A router's leads meet behind its rear plate, and this shell carries their sockets and covers the wiring, some of it at 220 V. Seen from the rear, from the middle of its place: the plate has M4 threads at x −74, 0 and 74, 45.5 mm above and below, under a foam seal squeezed to 2 mm. The bed is 53 mm above, a motor cover begins 107 mm to the left, and two separate 1.2 mm end walls close the shell within 190 mm. Sockets of 16 mm go at (−43, 14), (−15, 14), (13, 14) and (41, 14), a 20 mm one at (69, −10) and a 20 mm cable gland at (−67, −15); 3 mm light pipes at (−15, −16.5), (−28, −16.5) and (−41, −16.5); an M4 earth stud at (25, −20). The 20 mm socket reaches 26 mm behind its panel, and its 7 mm cable may not bend tighter than 35 mm. Dust and chips; 600 a year.

The shell has to be earthed and closed against chips, so I make it of steel sheet: 1.21 mm DC01, laser cut and bent to a hat section. The openings for sockets, gland, light pipes and earth stud lie in one face and are cut in the flat.

The spindle's cable sets the depth. Behind the socket it needs 35 mm for its bend and half its own thickness, 38.5 in all. At 70 mm deep, on a 2 mm seal, there are 70 + 2 − 1.2 − 26 ≈ 45.

The hat is 74 mm high with 13 mm flanges, 100 in all, which leaves 3 mm under the bed. The flanges take six M4 screws outside the box, so it comes off without reaching in. It is 177.6 mm long, and 180 with the end walls, which are welded on all round so that no gap is left at the corners.

Powder coat follows the welding. Inside, a spot 10 mm across round the earth stud's hole is masked, so that the earth wire's washer and terminal bear on bare steel: the coat insulates, and so does the foam seal. The holes for the light pipes are reamed, because the pipes are pressed in.

CAD program (build123d, mm):

```python
"""Connector box. Origin under its flanges; a hat section, shut by two ends that are welded on all round."""

from build123d import *

SIDES = (-1, 1)
HIGH = (Align.CENTER, Align.CENTER, Align.MAX)
CLEAR = {3: 3.4, 4: 4.5, 5: 5.5, 6: 6.6, 8: 9}
BOX_X, BOX_Z, BOX_W, BOX_H, BOX_DEEP, BOX_T, BOX_R, BOX_FLANGE, BOX_SCREWS = -149, 78, 180, 74, 70, 1.21, 1.5, 13, (-74, 0, 74)
BOX_SCREW_Z = BOX_H / 2 + 8.5
SOCKET_AT = {"spindle": (-218, 68), "X": (-190, 92), "Z": (-162, 92), "Y": (-134, 92), "limits": (-106, 92), "entry": (-82, 63)}
BOARD_X = -116
BOARD_PLUGS = [(x, y) for x in (22, 9, -4) for y in (-8, 8)]  # the limit switches' plugs on a board inside the box; each pair has a lamp, with a light pipe over it
BOARD_LAMPS = [(x - 4, -16.5) for x, _ in BOARD_PLUGS[::2]]
PEEP_D = 3
BOX_EARTH = (25, -20)
GLAND_D = 20


def at(points, z=0):
    return [(x, y, z) for x, y in points]


def mouth(places, d, size):
    """The chamfer on the rim of a hole."""
    with Locations(*places):
        Cone(d / 2 - size, d / 2 + size, 2 * size, align=HIGH, mode=Mode.SUBTRACT)


def bore(places, d, depth=None, lead_in=0):
    with Locations(*places):
        Hole(d / 2, depth)
    if lead_in:
        mouth(places, d, lead_in)


BOX_SOCKETS = {name: (BOX_X - x, z - BOX_Z) for name, (x, z) in SOCKET_AT.items()}
BOX_CUTS = {"spindle": 20.2, "X": 16.2, "Z": 16.2, "Y": 16.2, "limits": 16.2, "entry": GLAND_D + 0.2}
BOX_PEEPS = [(BOX_X - BOARD_X + x, y) for x, y in BOARD_LAMPS]
BOX_FLANGE_HOLES = [(x, side * BOX_SCREW_Z) for x in BOX_SCREWS for side in SIDES]
BOX_BEND, HAT_W = BOX_R + BOX_T, BOX_W - 2 * BOX_T

h = BOX_H / 2
with BuildPart() as box:
    with BuildSketch(Plane.YZ) as hat:
        inner = [(h + BOX_FLANGE, 0), (h + BOX_FLANGE, BOX_T), (h, BOX_T), (h, BOX_DEEP), (0, BOX_DEEP), (0, BOX_DEEP - BOX_T), (h - BOX_T, BOX_DEEP - BOX_T), (h - BOX_T, 0)]
        Polygon(*inner, align=None)
        for corner, radius in ((2, BOX_R), (3, BOX_BEND), (6, BOX_R), (7, BOX_BEND)):
            fillet(hat.vertices().sort_by_distance(inner[corner])[0], radius)
        mirror(about=Plane.YZ)
    extrude(amount=HAT_W / 2, both=True)
    for name, place in BOX_SOCKETS.items():
        bore(at([place], BOX_DEEP), BOX_CUTS[name], 2 * BOX_T)
    bore(at(BOX_PEEPS, BOX_DEEP), PEEP_D, 2 * BOX_T)
    bore(at([BOX_EARTH], BOX_DEEP), CLEAR[4], 2 * BOX_T)
    bore(at(BOX_FLANGE_HOLES), CLEAR[4], 2 * BOX_T)

result = box.part
```
